A robot's wrist hangs on the end of its forearm and swings about this shaft. Distances are from the forearm's middle plane. Two taper roller bearings of 35 mm bore sit in the forearm, the backs of their inner rings 68 mm to each side. Between these rings lie a 101 mm sleeve and up to 1 mm of shims, which set the preload. The wrist's aluminium ears are 25 mm thick, from 81 to 106 mm, with 45 mm bores; the near ear has six M6 threads on a 60 mm circle. In the far ear slides a bush, 35 mm inside, that reaches from the bearing to the ear's outer face. There an end washer with a 1 mm boss and an M10 screw clamp the row. A 45 mm lip seal runs beside the near bearing. Carton, gripper and wrist weigh 72 kg, and a rod 148 mm beyond the middle plane, on the far side, keeps them level; with shocks one bearing may take about 6 kN. Fifty are made yearly.

The end screw has to clamp the bearings without squeezing the ears together. So the shaft is fixed to the near ear alone, by a cap of 78 x 8 mm with six counterbored M6 holes.

From the cap a 45 mm journal runs 38 mm, through the ear and up to the near bearing. Its shoulder backs that bearing's inner ring. The rest is 35 mm thick and carries both bearings and the bush.

The shaft ends 209 mm from the cap's seat, 3 mm short of the far ear's outer face. The washer's boss takes 1 mm of that, and 2 mm remain for differences in the shims, so the washer always presses on the bush. An M10 thread 24 mm deep takes the screw.

Bending is slight: 6 kN at about 35 mm on a 35 mm section gives 50 MPa, so the bearings set the diameter. It is turned from quenched and tempered 42CrMo4 and ground where the seal runs.

CAD program (FreeCAD, mm):

```python
"""Wrist shaft. z = 0 is the cap's seat on the near ear, 106 mm from the forearm's middle plane; the shaft runs toward -z."""

import math
import FreeCAD as App
import Part
from FreeCAD import Vector

LEAD_IN = 1
G14 = 13.16  # ISO 228 G1/4
PITCH = {3: 0.5, 4: 0.7, 5: 0.8, 6: 1, 8: 1.25, 10: 1.5, 12: 1.75, 16: 2, 20: 2.5, G14: 1.337}
TAP_DRILL = {3: 2.5, 4: 3.3, 5: 4.2, 6: 5, 8: 6.8, 10: 8.5, 12: 10.2, 16: 14, 20: 17.5, G14: 11.8}
CLEAR = {3: 3.4, 4: 4.5, 5: 5.5, 6: 6.6, 8: 9, 10: 11, 12: 13.5, 16: 17.5, 20: 22}
COUNTERBORE = {5: 10, 6: 11, 8: 15, 10: 18, 12: 20, 16: 26}
SLIP = 0.03


def polar(r, angle, centre=(0, 0)):
    return (centre[0] + r * math.cos(math.radians(angle)), centre[1] + r * math.sin(math.radians(angle)))


def ring(circle, count, start=0):
    return [polar(circle / 2, start + 360 * k / count) for k in range(count)]


CONE_BACK = 68
TAPER_30207 = dict(bore=35, od=72, t=18.25, b=17, c=15, roller=8.7, angle=14, apex=-116)
COLLAR_WALL = 5
WRIST_BORE = TAPER_30207["bore"] + 2 * COLLAR_WALL
SHIM_ROOM = 2
WRIST_CAP, WRIST_CAP_SCREWS = (78, 8), ring(60, 6)
LEVEL_T = 25
WASHER = (44, 7, 1)
WRIST_COLLAR = 13
EAR_IN = CONE_BACK + WRIST_COLLAR
EAR_OUT = EAR_IN + LEVEL_T


def disc(d, z0, z1, at=(0, 0)):
    return Part.makeCylinder(d / 2, abs(z1 - z0), Vector(at[0], at[1], min(z0, z1)))


def drilled_depth(d, depth):
    return math.ceil(depth + 3 * PITCH[d])


def tapped(d, face, depth):
    """Blind threads from the face, toward -z if depth is negative."""
    return [disc(d, face, face + depth),
            disc(TAP_DRILL[d], face, face + math.copysign(drilled_depth(d, abs(depth)), depth))]


def counterbored(d, face, seat, end, at):
    holes = []
    for p in at:
        holes += [disc(CLEAR[d], face, end, p), disc(COUNTERBORE[d], face, seat, p)]
    return holes


def rims(part, *circles):
    """The round edges about z with these (diameter, z)."""
    return [e for e in part.Edges if isinstance(e.Curve, Part.Circle)
            and any(abs(2 * e.Curve.Radius - d) < 1e-3 and (e.Curve.Center - Vector(0, 0, z)).Length < 1e-3
                    for d, z in circles)]


END_THREAD = (10, 24)


def shaft(cap, steps, holes, screw):
    """A cap on z = 0, then (diameter, end) steps toward -z, and a thread in the end for the end screw."""
    ends = [(d, -z) for d, z in steps]
    part = disc(cap[0], 0, cap[1])
    for d, z in ends:
        part = part.fuse(disc(d, z, 0)).removeSplitter()
    part = part.makeChamfer(LEAD_IN, rims(part, cap, *ends))
    cutters = tapped(END_THREAD[0], ends[-1][1], END_THREAD[1])
    cutters += counterbored(screw, cap[1], cap[1] - screw / 2, 0, holes)
    for cutter in cutters:
        part = part.cut(cutter)
    return part.removeSplitter()


steps = [(WRIST_BORE, -CONE_BACK), (TAPER_30207["bore"], EAR_OUT - WASHER[2] - SHIM_ROOM)]

result = shaft(WRIST_CAP, [(d - SLIP, EAR_OUT + z) for d, z in steps], WRIST_CAP_SCREWS, 6)
Part.show(result)
```
